- Stiffens a lifting plate from below, lengthwise. Four per plate, at x ±315 and ±495; 480 a year, one shape for all places.
- The plate is 12 mm steel, 1,046 × 1,350, with a hatch opening 424 wide in the middle.
- It rests on four jacks, 875 mm apart lengthwise, and carries 29.4 kN spread between them.
- Cross ribs meet the two inner ribs at y −365 and y 510, measured from the plate's centre.
- With the plate down, fixed parts and cables under the ribs reach to 70 mm below its underside.
- One of the ribs holds a cable chain's end bracket: two M4 screws 28 apart, centred at y 205 and 42 below the plate.
- The joint to the plate is permanent.

Depth gives stiffness, and along the ribs 70 mm is free below the lowered plate. I take 60, which leaves 10 mm clear. The rib is laser-cut from 10 mm S355 and welded on.

With a spread load the bending moment is 29.4 kN × 875 / 8 = 3.2 kN·m. Four ribs and the plate beside the hatch have a section modulus of 55,000 mm³ at the ribs' lower edge, so the stress is 58 MPa.

The rib is 1,300 mm long, nearly the plate's whole length, so it also supports the ends beyond the jacks. Bending fades out there, and the last 100 mm taper from 60 to 20 deep.

Every rib gets the two M4 threads for the chain bracket, though only one uses them. That keeps one part number.

CAD program (FreeCAD, mm):

```python
"""Long rib, drawn lying flat: x is the plate's y, from the plate's centre; y runs down from the plate's underside; z is the rib's thickness."""

import FreeCAD as App
import Part
from FreeCAD import Vector

BAY_Y1 = 215
PLATE_Z = 450
RIB_T = 10
RIB_H = 60
RIB_L = 1300
CHAIN_OUT = 10
CHAIN_SCREWS = [(-14, 0), (14, 0)]
CHAIN_Y = BAY_Y1 - CHAIN_OUT
CHAIN_Z = (PLATE_Z - 42, 168)


def around(centres, spots):
    """The pattern of spots, repeated at each centre."""
    return [(cx + x, cy + y) for cx, cy in centres for x, y in spots]


def holes(piece, z, spots, d, depth):
    """The piece with holes that go down from height z."""
    return piece.cut([Part.makeCylinder(d / 2, depth, Vector(x, y, z - depth)) for x, y in spots])


def outline(*corners):
    """A polygon."""
    points = [Vector(x, y, 0) for x, y in corners]
    return Part.Face(Part.makePolygon(points + points[:1]))


def flipped(path, side):
    """The path for side 1; for side -1 its mirror image in x = 0, in reverse order."""
    return [(side * p[0], *p[1:]) for p in path][::side]


def mirrored(half):
    """A path or outline, completed by its mirror image in x = 0."""
    return half + flipped(half, -1)


rib = outline(*mirrored([(RIB_L / 2, 0), (RIB_L / 2, 20), (RIB_L / 2 - 100, RIB_H)])).extrude(Vector(0, 0, RIB_T))
rib = holes(rib, RIB_T, around([(CHAIN_Y, PLATE_Z - CHAIN_Z[0])], CHAIN_SCREWS), 4, RIB_T)

result = rib
Part.show(result)
```
